- Job: the cross member on which the rear of a tipping wheelchair seat comes to rest.
- Datum: the chair's centreline and the top of two 25 mm square steel side rails, whose inner faces are 390 mm apart.
- The seat's rear tube stops 12 mm above the datum, on two rubber stops 13 mm across and 12 mm high. They stand 110 mm either side of the centre, each with an M4 stud 6 mm long.
- A proximity switch, M12 x 1 and 45 mm long, stands upright on the centreline with its face 10 mm above the datum. It has a nut for each side of whatever holds it.
- Load: 1,000 N down, shared by the two stops.
- Outdoor use, rain. 120 a year.

The load sits 85 mm in from each side rail, so the rail bends with 500 × 85 = 42.5 N m all the way between the stops. I take 25 mm square S235 tube with a 2 mm wall, the same height as its neighbours, sawn to 390 mm and welded between them. Its top is then level with theirs, and the 12 mm stops set the seat's height without packing.

The weakest section is the middle, where the 12.5 mm hole for the switch goes through top and bottom. About 700 mm³ of section modulus is left there, which gives some 60 MPa against 235.

The stops screw into M4 threads tapped in the wall. Two millimetres hold nearly three turns, enough for a stop that is only pressed down. All holes go straight through both walls, so one jig drills them from one side. Powder coat goes on after welding.

The model, in OpenSCAD:

```openscad
// Stop rail. It lies along z, across the chair, with y up; the origin is its middle, on the centreline and 12.5 below the top of the side rails.

$fn = 96;

WALL_X = 220;
TUBE = 25;
HEAVY_WALL = 2;
TUBE_R = 3;
SEAT_STOP_X = 110;

CROSS_L = 2 * (WALL_X - TUBE);
length = CROSS_L;
holes_y = [[4, [-SEAT_STOP_X, SEAT_STOP_X]], [12.5, [0]]];  // diameter, heights

module rounded_rectangle(w, h, r) {
    offset(r = r)
        square([w - 2 * r, h - 2 * r], center = true);
}

module tube_section(w, h, wall) {
    difference() {
        rounded_rectangle(w, h, TUBE_R);
        rounded_rectangle(w - 2 * wall, h - 2 * wall, TUBE_R - wall);
    }
}

difference() {
    linear_extrude(height = length, center = true)
        tube_section(TUBE, TUBE, HEAVY_WALL);
    for (hole = holes_y, z = hole[1])
        translate([0, 0, z])
            rotate([90, 0, 0])
                cylinder(d = hole[0], h = 2 * TUBE, center = true);
}
```
